A freezer door has a steel outer shell, a foam core and a 1 mm ABS inner skin. The skin shrinks at -25 °C while the shell stays at room temperature, and so it bows the door off its gasket. One stiffener along each long side has to resist this.

Heights are from the door's bottom edge, widths from its outer side.

- The shut door squeezes the gasket by only 1.3 mm, so the bow should stay near that.
- Shell: 0.91 mm sheet. A lip covers the outer 12.5 mm of the back, with 41.2 mm clear between it and the front sheet.
- Hinge parts fill the corner up to 160 mm and from 1,547 mm upwards.
- The gasket's middle lies 25 mm in from the side. Steel further in would carry cold to the front.
- It goes in through the open back before foaming, and can't be reached afterwards.
- 6,000 a year; the same piece for left and right.

What resists the bow is depth across the door's thickness, with steel as far towards the front and back as it will go. A channel with its web against the door's side does that. It is 40.9 mm deep, and slips under the shell's lip with 0.3 mm to spare.

Folded from 1.9 mm sheet with 25 mm flanges, each channel has a second moment of (25 x 40.9³ - 23.1 x 37.1³) / 12 = 44,000 mm⁴. I estimate that two of them hold the bow to 1.3 mm, which is still to be tested on a cold door.

The flanges end about at the gasket's middle, so hardly any steel lies behind skin that faces the cold chamber. At 1,340 mm long, the channel runs from 173 to 1,513 mm and clears the hinge parts at both ends.

The sheet is laser-cut and folded. It is galvanised already, which is enough for a piece buried in foam. The channel is the same from either end, so it fits both sides when turned over.

CAD program (CadQuery, mm):

```python
"""Door stiffener.

Z = 0 is the middle of its length, 843 mm above the door's bottom edge.
X = 0 is the web's outer face, against the inside of the door's side.
Y runs from the front flange's outer face towards the back.
"""

import cadquery as cq

T = 0.91
T_TRAY = 1.9
DOOR_T = 43
STIFFENER_W = 25
STIFFENER_D = DOOR_T - 2 * T - 0.3
STIFFENER_L = 1340

t = T_TRAY

# Inside of the channel, open towards -X
inside = (
    cq.Workplane("XY", origin=(-STIFFENER_W, t, 0))
    .box(STIFFENER_W - t, STIFFENER_D - 2 * t, STIFFENER_L, centered=(False, False, True))
    .edges("|Z and >X")
    .fillet(t)
)

result = (
    cq.Workplane("XY", origin=(-STIFFENER_W, 0, 0))
    .box(STIFFENER_W, STIFFENER_D, STIFFENER_L, centered=(False, False, True))
    .edges("|Z and >X")
    .fillet(2 * t)
    .cut(inside)
)
```
